Twelve needles hang from a bar, and each needs a holder that joins it to its supply tube and can be changed alone. The bar is 14 mm high with reamed 6 mm holes at 9 mm pitch, and an M3 set screw reaches each hole from the side at half height; the needle is a steel cannula of 0.9 mm, bore 0.58, 38 long, whose tip must end 38 below the bar. On top comes an M6 flangeless tube fitting, which seals with a 4.8 mm ferrule on a flat floor 8.5 deep, for tube of 1.5 bore. Salty buffer flows at up to 6 bar, one tip may be pushed up with 25 N, and 720 holders are needed a year.

Salt buffer runs through it and dries on it, so I choose 316, turned and passivated.

The shank is 5.97 in a 6 mm hole. Above it, a body of 8.5 stands on the bar and fixes the height. At 9 mm pitch that leaves 0.5 between neighbours and 1.25 of wall round the M6 thread. The set screw presses in a groove 5 in diameter and 4 wide, so its mark can't jam the shank when the hub is pulled.

Inside, the port has a flat floor at 8.5 for the ferrule. A 2 mm passage leads down to a socket of 0.95 in the nose.

The cannula is bonded 6 mm deep there, so its upper end lies level with the bar's underside and its tip 38 below. 25 N on that bond, 17 mm² round the cannula, is 1.5 MPa.

The nose tapers to 3 mm, so drops run off. Two chuckings finish it.

The part in OpenSCAD (millimetres):

```openscad
// Needle hub.
// Stands on the bar, clamped by a set screw in its groove. The tube's fitting
// screws into its top; the cannula is bonded in its nose, set to length in a gauge.

$fn = 96;
eps = 0.01;

bar_h = 14;
hub_d = 6;
hub_play = 0.03;
hub_body = [8.5, 10];  // diameter, height
hub_nose = [3, 6];
hub_groove = [5, 4];
hub_passage = 2;
cannula_socket = [0.95, 6];  // diameter, depth
// the flat-bottomed M6 port of a flangeless fitting
port_depth = 8.5;
port_thread = 6.5;
port_core = 5;
hub_top = bar_h + hub_body[1];

module drill(d, depth) {
    translate([0, 0, -depth])
        cylinder(d = d, h = depth + eps);
}

// With the point of a 118 degree drill.
module drill_blind(d, depth) {
    rotate_extrude()
        polygon([
            [0, -depth - 0.3 * d],
            [d / 2, -depth],
            [d / 2, eps],
            [0, eps]
        ]);
}

// M6, with a flat floor for the ferrule of a flangeless fitting.
module tube_port() {
    drill(6, port_thread);
    drill(port_core, port_depth);
}

module hub_blank() {
    shank = hub_d - hub_play;
    groove_low = (bar_h - hub_groove[1]) / 2;
    groove_high = (bar_h + hub_groove[1]) / 2;

    rotate_extrude()
        polygon([
            [0, -hub_nose[1]],
            [hub_nose[0] / 2, -hub_nose[1]],
            [shank / 2, 0],
            [shank / 2, groove_low],
            [hub_groove[0] / 2, groove_low],
            [hub_groove[0] / 2, groove_high],
            [shank / 2, groove_high],
            [shank / 2, bar_h],
            [hub_body[0] / 2, bar_h],
            [hub_body[0] / 2, hub_top],
            [0, hub_top]
        ]);
}

module needle_hub() {
    difference() {
        hub_blank();
        translate([0, 0, hub_top]) {
            tube_port();
            drill_blind(hub_passage, hub_top + hub_nose[1] - cannula_socket[1] - 0.3);
        }
        translate([0, 0, -hub_nose[1] - eps])
            cylinder(d = cannula_socket[0], h = hub_nose[1] + hub_top + 2 * eps);
    }
}

needle_hub();
```
